- Closes an unused card bay at the back of an instrument, until a customer orders the card.
- Datum: the bay's centre line and the top of the deck.
- The neighbouring panels' edges stand at x -18 and x 17.75.
- Below: a 1 mm deck with a slot, 20.4 x 2.4 mm, on the centre line.
- Above: a crossbar directly in front, with an M3 thread on the centre line, 79 mm above the deck.
- Nothing may stand higher than 84 mm above the deck.
- Someone may push on it anywhere with 100 N while feeling for a socket.
- It must be in earth contact with the crossbar. Indoors, 0 to 40 °C, 1,500 a year.

With one slot below and one screw above, this is a beam on two supports, 80 mm apart. A push of 100 N at mid-height bends it with 2,000 Nmm. At 34.5 mm wide and 2 mm thick the section is 23 mm³, so the stress is 87 MPa, against a yield of about 160 MPa for 5052-H32. Sheet of 1.5 mm would reach 155 MPa.

The flat blank is laser cut and tumbled, with no bends. It is 83.5 mm high and leaves at least 0.5 mm to each neighbour. A tongue, 20 mm wide and 2 mm long, drops through the deck, so one screw is enough and the card can be added later with a screwdriver. The screw's hole is 4 mm, for play against the crossbar's thread. The aluminium stays bare, so a toothed washer can earth it.

The model, in FreeCAD:

```python
"""Blank panel. The bay's centre line is at x -1.5, the deck's top at z -38 and the panel's rear face at y 0."""

import FreeCAD as App
import Part
from FreeCAD import Vector

ALU = 2  # thickness of the sheet
M3_LOOSE = 4  # play against the crossbar's thread
DECK = -38
CHASSIS_TOP = 45.5
BAY_W = 34.5
BLANK_X = -1.5
TONGUE_W = 20
TONGUE_L = 2
RAIL_Z = 41
x = BLANK_X

panel = Part.makeBox(BAY_W, ALU, CHASSIS_TOP - DECK, Vector(x - BAY_W / 2, -ALU, DECK))
tongue = Part.makeBox(TONGUE_W, ALU, TONGUE_L, Vector(x - TONGUE_W / 2, -ALU, DECK - TONGUE_L))
hole = Part.makeCylinder(M3_LOOSE / 2, ALU, Vector(x, -ALU, RAIL_Z), Vector(0, 1, 0))

result = panel.fuse(tongue).cut(hole).removeSplitter()
Part.show(result)
```
